To lock a hand-turned tuning dial, a lever's round nose squeezes a small brake part against a 14 mm nickel-plated drum; the part must hold the drum against a 0.1 N·m knock, leave it free on release, and stay in place in any mounting position, at up to 70 °C. Measured from the drum's axis and the flat deck beneath, the lever pivots 14 mm out and has a 6.2 mm boss there, and its 2.85 mm nose circles the pivot at 2.9 mm radius, from 42° on one side of the line to the drum (released) to 18° on the other (locked). Two ribs 1.5 mm high flank that line from 7.7 to 10.5 mm out, 7.02 mm apart at the deck, a pinion opposite reaches in to 8.3 mm, and the hub, fitted afterwards, turns 1.8 mm above the deck; 3,000 parts are needed a year.

The nose passes dead centre on its way to the locked position, so this part has to be the spring as well as the friction pad. I die cut it from 1.5 mm polyurethane sheet of 95 Shore A: the outline is flat, and the hub turns 0.3 mm above it.

The pad runs from 7.05 to 10.8 mm radius, just clear of the lever's boss. Locked, the nose leaves about 2.85 mm for these 3.75 mm, a squeeze of 0.9 mm. I estimate 30 N from that, still to be tested; at a friction of 0.5, fair for so hard a polyurethane on smooth dry metal, it holds 30 × 0.5 × 7 = 105 N·mm. That is barely over the 100 needed, and the friction is no surer than the force, so the test must show the locked drum holding 100 N·mm, at 70 °C too. The pad is 7 mm wide, a close fit between the ribs, which take the drag.

A hollow 0.25 mm deep receives the released nose, which would otherwise still press the pad on the drum.

Two 1 mm arms together reach 270° round the drum, 0.2 mm clear of it. Their ends are 9.9 mm apart, so the shoe can't slip off sideways, and the hub above keeps it down.

The part in CadQuery (millimetres):

```python
"""Brake shoe."""

import math

import cadquery as cq

PLAY = 0.05  # added to the radii of the drum and the lever's nose
LOOSE, ROOM = 0.2, 0.3  # between arms and drum; excess length that the outer circle trims off
DRUM_R = 7
PIVOT_R = 14
SWING = 30
PAST_CENTRE = 18
CAM_R = 1.4
CAM_THROW = 2.9
SHOE_R = 10.8
SHOE_W = 7
SHOE_T = 1.5
SHOE_ARM, SHOE_WRAP = 1, 270


def polar(r, degrees):
    a = math.radians(degrees)
    return r * math.cos(a), r * math.sin(a)


block = (
    cq.Workplane("XY")
    .box(SHOE_R + ROOM, SHOE_W, SHOE_T, centered=(False, True, False))
    .intersect(cq.Workplane("XY").circle(SHOE_R).extrude(SHOE_T))
    .cut(cq.Workplane("XY").circle(DRUM_R + PLAY).extrude(SHOE_T))
)

# the arms: an arc-shaped strip with round ends
inner = DRUM_R + LOOSE
outer = inner + SHOE_ARM
half = SHOE_WRAP / 2
end_x, end_y = polar(inner + SHOE_ARM / 2, half)
tip_x, tip_y = polar(SHOE_ARM / 2, half + 90)
tip = (end_x + tip_x, end_y + tip_y)
arms = (
    cq.Workplane("XY")
    .moveTo(*polar(outer, -half))
    .threePointArc((outer, 0), polar(outer, half))
    .threePointArc(tip, polar(inner, half))
    .threePointArc((inner, 0), polar(inner, -half))
    .threePointArc((tip[0], -tip[1]), polar(outer, -half))
    .close()
    .extrude(SHOE_T)
)

cam_x, cam_y = polar(CAM_THROW, 180 + 2 * SWING - PAST_CENTRE)
cam = (
    cq.Workplane("XY")
    .center(PIVOT_R + cam_x, cam_y)
    .circle(CAM_R + PLAY)
    .extrude(SHOE_T)
)

result = block.union(arms).cut(cam)
```
